Under the tail of a quadcopter's 3 mm base plate, something has to take the scrapes of tail-first landings on grass and gravel before the plate's edge does. The plate is 28 mm wide over its last 8 mm, widens to 36 mm in the 2.5 mm ahead of that, and ends 94.5 mm behind the rotor centre, with two aluminium M3 x 12 button-head screws going up at 9.5 mm either side of the centre line, 89.5 mm back, into posts threaded 8.5 mm deep. The ground is 6 mm below the plate when the craft stands level. Yearly need: 200.

The two post screws are already there, so they can hold the skid as well. It becomes a flat piece of PA12, printed from powder, that can be replaced when it is worn.

It keeps 2 mm of nylon under the screw heads, which leaves 12 - 3 - 2 = 7 mm of screw in the post, a good hold that does not reach the bottom of the thread. It reaches 1.5 mm beyond the plate's 28 mm width and its rear edge, so a scrape there meets nylon before laminate. Where the plate widens, its shoulders stand 2.5 mm out beyond the skid on each side and stay bare. A notch in the middle of the rear edge leaves about 7 mm of the plate's edge uncovered.

Below a plain 2 mm skid the button heads stand 1.65 mm proud, and in a flat slide they touch first. Being aluminium, they wear on gravel, and a worn socket keeps the skid from being changed. So the skid is 4.5 mm thick, with counterbores 6.2 mm wide and 2.5 mm deep from below. The heads lie 2.5 - 1.65 = 0.85 mm inside the nylon, and the skid must be changed before it has worn that far. Its underside is 6 - 4.5 = 1.5 mm above level ground, and with 2 mm of nylon still under each head the same screws keep their 7 mm in the posts. The holes are 3.4 mm, to allow for printing tolerance.

CAD program (FreeCAD, mm):

```python
"""Tail skid."""

import FreeCAD as App
import Part
from FreeCAD import Vector

TAIL_POST = (9.5, 89.5)
M3_PRINTED = 3.4
SKID_T = 4.5  # under the base plate
HEAD_CLEAR, HEAD_SINK = 6.2, 2.5  # the screw heads, 1.65 high, lie 0.85 inside


x, y = TAIL_POST

# one half of the outline as (x, y, radius), then mirrored about the y axis
corners = [(x + 6, y - 5.5, 3), (x + 6, y + 3, 3), (x + 2, y + 6.5, 3), (x - 5, y + 6.5, 2), (x - 7, y + 3, 1)]
corners += [(-cx, cy, r) for cx, cy, r in reversed(corners)]

points = [Vector(cx, cy, 0) for cx, cy, r in corners]
skid = Part.Face(Part.makePolygon(points + points[:1])).extrude(Vector(0, 0, SKID_T))
for cx, cy, radius in corners:
    middle = Vector(cx, cy, SKID_T / 2)
    upright = [e for e in skid.Edges if e.CenterOfMass.distanceToPoint(middle) < 0.001]
    skid = skid.makeFillet(radius, upright)

for side in (1, -1):
    post = Vector(side * x, y, 0)
    skid = skid.cut(Part.makeCylinder(M3_PRINTED / 2, SKID_T, post))
    # counterbores from below
    skid = skid.cut(Part.makeCylinder(HEAD_CLEAR / 2, HEAD_SINK, post))

result = skid
Part.show(result)
```
